A 9 kg battery pack sits in a metal tray in a vehicle without suspension. Something between them must stop rattle and take up the tolerance in height.

1. The pack's base is 210 × 140 mm, its edges rounded to 6 mm. The tray's floor is flat over a width of 135 mm.
2. A strap above the pack comes down on fixed posts and leaves exactly 2 mm under the pack.
3. The strap is tightened by two knurled screws, by fingers in gloves, so the pad may not push back hard.
4. It must stay in the tray when the pack is lifted out.
5. It may get damp, and sees -20 to 84 °C.
6. 60 a year.

A gap of exactly 2 mm calls for something thicker that squeezes. Closed-cell EPDM foam 3 mm thick is pressed by a third, so it stays in contact when pack or posts are a few tenths out. Closed cells don't soak up water, and EPDM bears both the frost and the 84 °C.

The finger-tight screws decide the outline. A full sheet of 190 × 120 mm would have 22,800 mm² to squeeze. Cutting out the middle, 160 × 90 mm, leaves a frame 15 mm wide with about 8,400 mm², and so little more than a third of the force. The pack's own 88 N puts only 0.01 N/mm² on it.

A closed ring, though, would shut in the air between pack and tray. Squeezed from 3 to 2 mm, this air would gain 0.05 N/mm², which on the 14,300 mm² within the frame is about 720 N against the screws until it leaks out. So a gap 5 mm wide runs through the middle of one short side, toward the open end of the tray, and lets the air out. It costs only 75 mm² of foam.

The frame lies 10 mm inside the pack's base all round. That keeps it under the flat of the pack, clear of its rounded edges, and on the flat of the tray. Corners are rounded to 10 mm inside and out, so the narrow frame doesn't tear when handled. It is laser-cut from sheet and glued to the tray.

The part in build123d (millimetres):

```python
"""Battery pad."""

from build123d import *

GASKET_T = 3
PACK = (210, 140, 224)


def outline(points):
    """A sketch through (x, y) or (x, y, corner radius)."""
    with BuildSketch() as sketch:
        Polygon(*[p[:2] for p in points], align=None)
        for x, y, radius in (p for p in points if len(p) > 2):
            fillet(sketch.vertices().sort_by_distance((x, y, 0))[0], radius)
    return sketch.sketch


def slab(sketch, z0, z1, plane=Plane.XY, mode=Mode.ADD):
    extrude(plane.offset(z0) * sketch, amount=z1 - z0, dir=plane.z_dir, mode=mode)


def block(x, y, z, r=0, plane=Plane.XY, mode=Mode.ADD):
    """A box between pairs of limits, its corners round the plane's normal rounded to r."""
    slab(outline([(x[i], y[j], r) if r else (x[i], y[j]) for i, j in ((0, 0), (1, 0), (1, 1), (0, 1))]), *z, plane, mode)


def pocket(x, y, z, r=0, plane=Plane.XY):
    block(x, y, z, r, plane, Mode.SUBTRACT)


def about(size, centre=0):
    return centre - size / 2, centre + size / 2


with BuildPart() as pad:
    block(about(PACK[0] - 20), about(PACK[1] - 20), (0, GASKET_T), 10)
    pocket(about(PACK[0] - 50), about(PACK[1] - 50), (0, GASKET_T), 10)
    pocket((0, PACK[0] / 2), about(5), (0, GASKET_T))  # lets out the air between pack and tray

result = pad.part
```
